You are designing one half of a hollow ball that carries a camera lens and tilts through 110°. Datum: ball centre, lens looking to -x, tilt axis y; this half lies at negative y. Units are mm.

- Other half: meets at y = 0. Two bosses, 3.1 in diameter with pilot holes, project to y = -0.5 at z = ±15; screws 1.4 x 5, with heads 2.7 across and 1.15 high, come from outside.
- Lens: nose 14.6 in diameter along -x. A tab 1.8 (x) x 3 (z), centred at x = 10.9, z = -5, ends at y = -9.77 and must be held.
- Journal: hollow aluminium, on the tilt axis, carrying wires. Its knurled stub, 8.2 in diameter with a 7.6 groove, runs from y = -9.8 to -13. It must stay true and never loosen.
- Encoder ring: 11 bore, 21 outside, flat at y = -11.
- Fixed around it: a mask at radius 20.9; a circuit board from y = -14.2 with a 10.6 hole.

The ball weighs about 20 g and sees up to 15 mN m. No stray light may enter. Make 60,000 a year.

The journal has to stay true for life, so the half is moulded round it. Plastic fills the knurl and the groove, and the mould sets the alignment. Black polycarbonate keeps out light and holds its shape, but a plain grade is likely to crack round the stub and let the journal loose. From 145 °C down to 20 °C it shrinks about 0.56% more than aluminium (45e-6 x 125), and at 2400 MPa that leaves about 13.5 MPa in the neck for life. Plain polycarbonate bears only about 14 MPa for years, and the edges of the knurl and groove raise the stress well above that. So the half is of black polycarbonate with 20% glass fibre. With its fibres lying both ways round the neck, it shrinks only about 0.21% more than aluminium (17e-6 x 125), and at 5000 MPa that leaves about 10.6 MPa. Rounded edges about double this, to 21 MPa, and the grade bears about 25 MPa for years. The journal's designer is asked to round the groove's edges to 0.2 and the knurl's crests to about 0.1, and the groove in this half is drawn to suit. The journal goes into the mould at about 120 °C and the melt warms it further, so that both shrink together. A cold one would hardly shrink, and the neck would keep up to 25 MPa (40e-6 x 125 x 5000) even before the edges add to it. Glass wears a mould, so this one is of hardened steel.

The shell is 1.2 thick and 20.3 in radius, which leaves 0.6 to the mask. Its side is flat at y = -11 for the encoder ring, centred by a step 0.4 high. The corner between side and sphere is rounded 1.8 outside and 0.6 inside, so the wall keeps its thickness.

A neck 10.5 in diameter at its root grips the stub out to y = -13 and ends 1.2 short of the circuit board.

Screw wells sink the heads to y = -1.6, clear of everything fixed. Recesses of 3.25 x 0.5 at the joint locate the other half's bosses. A pocket 1.5 deep holds the lens tab with 0.15 of play, and the front has half of a 14.75 hole for the nose. That leaves a gap of 0.075 all round the nose, and the joint at y = 0 is a plain butt, so by themselves both would let light in. To keep it out, a bead of black alkoxy silicone, about 0.5 thick, goes along the inner edge of the joint and into both half holes before the ball is closed. It is a low-volatile grade, so as not to fog the lens, and what squeezes out is wiped off before it sets.

The part in CadQuery (millimetres):

```python
"""Cable half, of black polycarbonate with 20% glass fibre, moulded round the heated journal."""

import math
import cadquery as cq

DRAFT = 1  # degrees, on plastic bosses and ribs
FIT = 0.15  # play of moulded and cast seats, keys and glue lines, on the size
SMALL = (1.4, 2.7, 1.15, 1.1, 1.6)
SMALL_CLEAR = SMALL[4]
SMALL_BOSS = 3.1
TILT_SCALE = (5.5, 10.5)
BALL_R, BALL_HALF, BALL_WALL, BALL_SCREW_R, BALL_SCREW_Y = 20.3, 11, 1.2, 15, 1.6
BALL_ROUND = 1.5 * BALL_WALL  # where the flat side meets the sphere; inside it is half a wall
HEAD_BOARD_HOLE = 10.6
CABLE_TRUNNION = (8.2, 7.6), (BALL_HALF - BALL_WALL, 13)
ANCHOR_W = 1
ANCHOR_ROUND = 0.2  # on the edges of the anchor groove, which would else crack the plastic
NOSE_D = 14.6
BARREL_BACK = 10
PLATE_T, TAB_Z, TAB_W = 1.8, 5, 3


def slope(degrees):
    return math.tan(math.radians(degrees))


def polar(radius, degrees):
    return radius * math.cos(math.radians(degrees)), radius * math.sin(math.radians(degrees))


def flank(y):
    """The plane at y, drawn in (x, z); its normal is -y."""
    return cq.Workplane("XZ", origin=(0, y, 0))


def pins(plane, spots, d, length, draft):
    """Round bosses or holes of diameter d on the plane, narrowing by the draft over their length; a negative length runs against the normal."""
    pin = cq.Solid.makeCone(
        d / 2, d / 2 - abs(length) * slope(draft), abs(length),
        cq.Vector(0, 0, 0), cq.Vector(0, 0, math.copysign(1, length)),
    )
    return plane.pushPoints(spots).eachpoint(lambda loc: pin.moved(loc), True)


BALL_SCREWS = [(0, BALL_SCREW_R), (0, -BALL_SCREW_R)]


def ball_body(depth=0.0):
    """One half of the ball, or what lies a depth under its skin."""
    radius, half, bend = BALL_R - depth, BALL_HALF - depth, BALL_ROUND - depth
    flat = math.sqrt((radius - bend) ** 2 - (half - bend) ** 2)  # radius of the flat side
    rise = math.degrees(math.atan2(half - bend, flat))
    return (
        cq.Workplane("XY")
        .moveTo(radius, 0)
        .threePointArc(polar(radius, -rise / 2), polar(radius, -rise))
        .tangentArcPoint((flat, -half), relative=False)
        .lineTo(0, -half)
        .lineTo(0, 0)
        .close()
        .revolve(360, (0, 0, 0), (0, 1, 0))
    )


def ball_shell():
    """The shell, the hole for the lens and the pocket for the lens plate's tab."""
    tab = cq.Workplane("ZX", origin=(BARREL_BACK + PLATE_T / 2, BALL_WALL - BALL_HALF, -TAB_Z))
    w, h, less = PLATE_T + 2.1, TAB_W + 2.1, 1.5 * slope(DRAFT)
    pad = (
        tab.rect(h, w)
        .workplane(offset=1.5)
        .rect(h - 2 * less, w - 2 * less)
        .loft(ruled=True, combine=False)
    )
    lens = cq.Workplane("YZ", origin=(-10, 0, 0)).circle((NOSE_D + FIT) / 2).extrude(-15)
    return (
        ball_body()
        .cut(ball_body(BALL_WALL))
        .cut(lens)
        .union(pad)
        .cut(tab.rect(TAB_W + FIT, PLATE_T + FIT).extrude(2, combine=False))
    )


def trunnion_blank():
    """The trunnion's stub without its hole, as it sits in the plastic."""
    (stub, groove), (foot, neck) = [d / 2 for d in CABLE_TRUNNION[0]], CABLE_TRUNNION[1]
    low, high = ((foot + neck + side * ANCHOR_W) / 2 for side in (-1, 1))
    return (
        cq.Workplane("XY")
        .polyline([
            (0, -foot), (stub, -foot), (stub, -low), (groove, -low),
            (groove, -high), (stub, -high), (stub, -neck), (0, -neck),
        ])
        .close()
        .revolve(360, (0, 0, 0), (0, 1, 0))
        .edges("%CIRCLE")
        .filter(lambda e: e.radius() > groove + 0.01 and low - 0.01 < -e.Center().y < high + 0.01)
        .fillet(ANCHOR_ROUND)  # the groove's two outer edges
    )


outside, neck = flank(-BALL_HALF), CABLE_TRUNNION[1][1]

# screw wells
wells = ball_body(0.3).intersect(
    pins(flank(-BALL_HALF + 0.3), BALL_SCREWS, SMALL[1] + 2.8, -BALL_HALF + 0.3, 0.8)
)

half = (
    ball_shell()
    .union(wells)
    .cut(pins(outside, BALL_SCREWS, SMALL[1] + 0.6, BALL_SCREW_Y - BALL_HALF, 0.8))
    .cut(flank(0).pushPoints(BALL_SCREWS).circle((SMALL_BOSS + FIT) / 2).extrude(0.5))
    .cut(flank(0).pushPoints(BALL_SCREWS).circle(SMALL_CLEAR / 2).extrude(3))
    .union(pins(outside, [(0, 0)], HEAD_BOARD_HOLE - 0.1, neck - BALL_HALF, DRAFT))
    .union(outside.circle(TILT_SCALE[0] - FIT / 2).extrude(0.4))  # centres the scale
    .cut(trunnion_blank())
)

result = half
```
